This axle carries a drive wheel of a small robotic mower and links it to a gearmotor whose own shaft must not bear the wheel's weight. Measure everything from the gearbox's face.

- Gearbox: a boss reaches 6 mm. The 6 mm shaft ends at 21 mm and has a flat, 5.5 mm across, over its last 12 mm.
- One double-row bearing, 15 x 32 x 13 mm, from 35 to 48 mm; it is put on from the wheel's end. Its inner ring is 20.4 mm outside.
- Wheel hub: slides on from 48 to 101 mm with a 15.2 mm bore; an M4 screw crosses it at 63 mm and threads into the axle.
- The wheel's middle is at 91.5 mm.
- Loads: 2.5 N m of torque, and 71 N when the mower stands on one wheel.
- The motor must come off with a hex key.
- Wet grass, 40 pieces a year.

Turned aluminium 6061-T6 suits a round, stepped piece that needs a true bearing seat and does not rust.

The motor's end is a 19 mm head, 27 mm long. Its shoulder meets the bearing's inner ring and stays clear of the rest. A 6 mm bore, 15 mm deep, takes 13 mm of the shaft. An M4 set screw presses on the middle of the flat. At 2.5 N m its 2.5 mm tip, with a 1.25 mm arm, pushes back with 2 kN. The head gives it 6.5 mm of thread, about 25 MPa of shear; a plain 15 mm bar would give 4.5 mm.

The rest is 14.97 mm, to slide into the bearing, and ends flush with the hub at 93 mm overall. The weakest section is the cross hole: 71 N x 28.5 mm over 181 mm³ is 11 MPa, far below yield. A centre hole in the outer end supports the bar while the seat is turned. In a plain 90° cone a 60° tailstock centre would bear only on its point, so the hole is a 60° cone, 3 mm wide at the mouth, with a 1.6 mm pilot. The centre's tip would reach 2.6 mm deep; the pilot goes to 3.5 mm and keeps it clear.

The model, in OpenSCAD:

```openscad
// Axle. z runs outward from the motor's end, which lies 8 mm from the gearbox's face.
//
// WHEEL_IN, CROSS_BOLT, AXLE_IN, AXLE_SET and AXLE_BEARING_AT count from the mower's middle, 104 mm inside that face.

$fn = 96;
eps = 0.01;

WHEEL_IN = 173;
WHEEL_W = 45;
DISH = 13;
CROSS_BOLT = 167;
AXLE_D = 15;
AXLE_IN = 112;
AXLE_HEAD_D = 19;
AXLE_BORE_L = 15;
AXLE_SET = 119;
REAM_STOCK = 0.2;
CENTRE_HOLE = 3;
AXLE_PLAY = 0.03;
CENTRE_PILOT = [1.6, 3.5];  // diameter, and depth from the axle's end
AXLE_BEARING_AT = 139;
GEAR_SHAFT_D = 6;
CHAMFER = 0.5;

length = WHEEL_IN + WHEEL_W - DISH - AXLE_IN;
shoulder = AXLE_BEARING_AT - AXLE_IN;
drilled = GEAR_SHAFT_D - REAM_STOCK;

module body() {
    head_r = AXLE_HEAD_D / 2;
    r = (AXLE_D - AXLE_PLAY) / 2;  // slides into a 3002
    rotate_extrude()
        polygon([
            [0, 0],
            [head_r - CHAMFER, 0],
            [head_r, CHAMFER],
            [head_r, shoulder],
            [r, shoulder],
            [r, length - CHAMFER],
            [r - CHAMFER, length],
            [0, length]
        ]);
}

// The gear shaft's bore, with a chamfer at its mouth
module shaft_bore() {
    r = GEAR_SHAFT_D / 2;
    rotate_extrude()
        polygon([
            [0, -eps],
            [r + CHAMFER + eps, -eps],
            [r, CHAMFER],
            [r, AXLE_BORE_L],
            [drilled / 2, AXLE_BORE_L],
            [drilled / 2, AXLE_BORE_L + 1],
            [0, AXLE_BORE_L + 1 + 0.3 * drilled]  // the drill's point
        ]);
}

// centre hole for the tailstock, 60 degrees
module centre_hole() {
    r = CENTRE_HOLE / 2;
    pilot_r = CENTRE_PILOT[0] / 2;  // keeps the tailstock's tip clear
    rotate_extrude()
        polygon([
            [0, length - CENTRE_PILOT[1]],
            [pilot_r, length - CENTRE_PILOT[1]],
            [pilot_r, length - (r - pilot_r) * sqrt(3)],
            [r + eps / sqrt(3), length + eps],
            [0, length + eps]
        ]);
}

difference() {
    body();
    shaft_bore();
    centre_hole();

    // set screw, through one wall
    translate([0, 0, AXLE_SET - AXLE_IN])
        rotate([-90, 0, 0])
            cylinder(d = 4, h = AXLE_HEAD_D);

    // cross bolt
    translate([0, 0, CROSS_BOLT - AXLE_IN])
        rotate([-90, 0, 0])
            cylinder(d = 4, h = 2 * AXLE_D, center = true);
}
```
